- Job: holds the pivot pins of two opposite swing arms of a delivery robot, and ties the two lower frame rails together.
- Datum: the robot's middle plane; distances run outward to both sides.
- Rails: mild steel tubes 38.1 mm square, centred at 195 mm. They may be bored up to 33 mm.
- Pins: shank 25.04 mm across and 58 mm long, to be pressed in. The pin's collar must stop at 218 mm.
- Each pin has a locking groove, 6.3 mm wide and 19 mm across its floor, at 168 mm.
- Load: up to 390 N m of bending from each pin in a kerb strike.
- The pins go in after the frame is welded and coated, and must be renewable.
- Road spray and salt.
- 30 a year.

The kerb strike sets the section. A 31.75 mm tube with a 3.5 mm wall fits the rails. At its weakest place, beside the locking screw's hole, it has about 1,590 mm³ of section modulus, so 390 N m gives 245 MPa. Mild steel would yield, so it is S355.

The tube is sawn 437 mm long, and its ends are faced square to a length of 436 mm after welding. Its ends are the stops for the pins' collars, and stand 4 mm outside the rails, which leaves an edge to weld to.

The 24.75 mm bore is close to the pin's size. Welding distorts it, so each end is reamed to 25 mm after welding, 62 mm deep, 4 mm more than the shank needs. That gives a 0.04 mm press fit. An M6 hole at 168 mm on each side takes a set screw that drops into the pin's groove. Loosened, it lets the pin be drawn out. The groove leaves the screw only 0.15 mm each way, and the rail's welds, which lie between hole and end, can shrink the tube by more than that. So the holes are drilled 336 mm apart before welding, and each end is faced after reaming, with a cutter piloted in the bore, to 50 ±0.1 mm from its own hole. The end faces are masked along with bores and threads when the frame is coated.

CAD program (build123d, mm):

```python
"""Pivot socket. Welded through both lower rails, and then reamed for two pivot pins."""

import math
from build123d import *

PIVOT_D = 25
SOCKET_D, SOCKET_WALL, SOCKET_END, SET_SCREW_Y = 31.75, 3.5, 218, 168  # the tube across the frame that holds two pivot pins
SHANK_L = 58
HOME = Location()
FLIPPED = Rot(180, 0, 0)
LOW = (Align.CENTER, Align.CENTER, Align.MIN)
CUT = Mode.SUBTRACT


def rod(d, z0, z1, mode=Mode.ADD):
    """A cylinder along z between two faces."""
    with Locations((0, 0, min(z0, z1))):
        return Cylinder(d / 2, abs(z1 - z0), align=LOW, mode=mode)


def rounded(corners):
    """For each corner (u, v): where its edge arrives, the middle of its arc, and where the next edge leaves.
    A third number is the corner's radius, or below 0 its chamfer."""
    points, stops = [Vector(c[:2]) for c in corners], []
    for k, (point, corner) in enumerate(zip(points, corners)):
        back, on = (points[k - 1] - point).normalized(), (points[(k + 1) % len(points)] - point).normalized()
        size, half = corner[2] if len(corner) > 2 else 0, math.radians(back.get_angle(on)) / 2
        reach = size / math.tan(half) if size > 0 else -size
        middle = point + (back + on).normalized() * (size / math.sin(half) - size) if size > 0 else None
        stops.append((point + back * reach, middle, point + on * reach))
    return stops


def face_through(stops):
    edges = []
    for (start, middle, end), following in zip(stops, [*stops[1:], stops[0]]):
        if (end - start).length > 1e-6:
            edges.append(Edge.make_line(start, end) if middle is None else Edge.make_three_point_arc(start, middle, end))
        if (following[0] - end).length > 1e-6:
            edges.append(Edge.make_line(end, following[0]))
    face = Face(Wire(edges))
    return face if face.normal_at().Z > 0 else -face


def outline(*corners):
    """A face through corners, which may be rounded or chamfered."""
    return face_through(rounded(corners))


def turned(*profile, mode=Mode.ADD):
    """A profile (radius, z) revolved about z."""
    return add(Solid.revolve(Plane.XZ * outline(*profile), 360, Axis.Z), mode=mode)


def sleeve(bore, outside, z0, z1, edge=0):
    """The profile of a ring, with chamfered edges."""
    return [(bore / 2, z0, -edge), (outside / 2, z0, -edge), (outside / 2, z1, -edge), (bore / 2, z1, -edge)]


def facing(point, z, x=None):
    """A place at a point, with its z along a direction."""
    return (Plane(origin=point, x_dir=x, z_dir=z) if x else Plane(origin=point, z_dir=z)).location


def set_screw_seats():
    return [facing((SOCKET_D / 2, 0, s * SET_SCREW_Y), (1, 0, 0)) for s in (-1, 1)]


with BuildPart() as socket_tube:
    turned(*sleeve(SOCKET_D - 2 * SOCKET_WALL, SOCKET_D, -SOCKET_END, SOCKET_END))
    with Locations(HOME, FLIPPED):
        rod(PIVOT_D, SOCKET_END - SHANK_L - 4, SOCKET_END, CUT)
    with Locations(*set_screw_seats()):
        rod(6, 0, -SOCKET_D / 2, CUT)

result = socket_tube.part
```
